- Carries a small depth sensor that looks up and outward through a dark pane, to find table tops in a robot's way.
- Datum: the top of a 3 mm aluminium plate, with two M3 threads 52 mm apart. The part stands centred on them.
- Sensor's face: centre 48 mm up and 2 mm outward of the threads' line, its axis leaning outward 30° from the vertical.
- Sensor: body 24 × 13 × 8 mm. At its back are ears 36 × 7 × 1.5 mm with two 2.5 mm holes 30 mm apart.
- Two 3 mm leads leave the sensor's back along its axis. Their plugs need 24 mm, and the leads then run to either side.
- The cover above begins 54 mm up.
- Load: only the sensor's 4 g and the pull of its leads. The aim must not shift when the robot jolts.
- 200 a year, indoors.

A sloping seat, a slanting cable way and an open foot would take several set-ups to mill. Sintered PA12 gives all three at once, and 200 a year do not pay for a mould.

A 62 × 24 mm flange, 3 mm thick, takes the two M3 screws. On it stands a block of 41 × 21 mm, 45 mm high, so that its top is 48 mm above the plate. Its top is cut to a seat at 30°, 8 mm behind the sensor's face. The seat is 37 mm wide for the 36 mm ears, between 2 mm side walls, and a low lip at the back sets the sensor's position. Two 1.7 mm pilot holes, 30 mm apart, take self-tapping screws.

Behind the sensor a 9 mm way follows its axis for the leads. It opens into an arch 29 mm wide and 24 mm high. The plugs reach out through it behind the stand, where the leads turn off to either side. Two legs, each 6 mm wide, remain beside the arch, ample for a 4 g sensor.

CAD program (CadQuery, mm):

```python
"""Sensor stand."""

import cadquery as cq

CLEAR = {2.5: 2.9, 3: 3.4, 4: 4.5, 5: 5.5, 6: 6.6}  # ISO 273 medium
THICK = 5
PLATE = 3
CHASSIS_Z = 70
CHASSIS_TOP = CHASSIS_Z + THICK
POST_L = 140
DECK_Z = CHASSIS_TOP + POST_L
DECK_TOP = DECK_Z + THICK
STEP_PLATE_Z = DECK_TOP + POST_L
STEP_PLATE_TOP = STEP_PLATE_Z + PLATE
UPWARD_Y = 100
UPWARD_Z = 411
UPWARD_LEAN = 30
STAND_Y = 98
STAND_ARCH = (29, 24)
DEPTH_BODY, DEPTH_EARS, DEPTH_HOLES, DEPTH_WINDOW = (24, 13, 8), (36, 7, 1.5), 30, (42, 22, 2)
MOUNT_FLANGE, MOUNT_HOLES, MOUNT_H, MOUNT_PLAY, MOUNT_WAY = (62, 24, 3), 52, 14, 0.5, 9
PILOT_D = 1.7
SIDES = (1, -1)


UPWARD_LENS = cq.Location((0, STAND_Y - UPWARD_Y, UPWARD_Z - STEP_PLATE_TOP), (UPWARD_LEAN, 0, 0))  # in its stand


def sensor_holder(lens, low, high):
    """A flange on z = 0, and a block between two heights with a seat for a depth sensor."""
    flange = (
        cq.Workplane("XY")
        .rect(MOUNT_FLANGE[0], MOUNT_FLANGE[1])
        .extrude(PLATE)
        .edges("|Z")
        .fillet(MOUNT_FLANGE[2])
        .faces(">Z")
        .workplane()
        .pushPoints([(s * MOUNT_HOLES / 2, 0) for s in SIDES])
        .hole(CLEAR[3])
    )
    block = (
        cq.Workplane("XY")
        .workplane(offset=low)
        .rect(DEPTH_WINDOW[0] - 2 * MOUNT_PLAY, DEPTH_WINDOW[1] - 2 * MOUNT_PLAY)
        .extrude(high - low)
        .edges("|Z")
        .fillet(DEPTH_WINDOW[2])
    )
    seat = cq.Plane(lens * cq.Location((0, 0, -DEPTH_BODY[2])))
    body = (
        cq.Workplane(seat)
        .center(0, DEPTH_BODY[1] / 2 + MOUNT_PLAY - MOUNT_H)
        .rect(DEPTH_EARS[0] + 2 * MOUNT_PLAY, 2 * MOUNT_H)
        .extrude(2 * MOUNT_H)
    )
    way = cq.Workplane(seat).circle(MOUNT_WAY / 2).extrude(-2 * MOUNT_H)
    pilots = (
        cq.Workplane(seat)
        .pushPoints([(s * DEPTH_HOLES / 2, 0) for s in SIDES])
        .circle(PILOT_D / 2)
        .extrude(-MOUNT_H)
    )
    return flange.union(block).cut(body).cut(way).cut(pilots)


arch = (
    cq.Workplane("XY")
    .workplane(offset=PLATE)
    .rect(STAND_ARCH[0], MOUNT_FLANGE[1])
    .extrude(STAND_ARCH[1])
)
stand = sensor_holder(UPWARD_LENS, 0, UPWARD_Z - STEP_PLATE_TOP).cut(arch)

result = stand
```
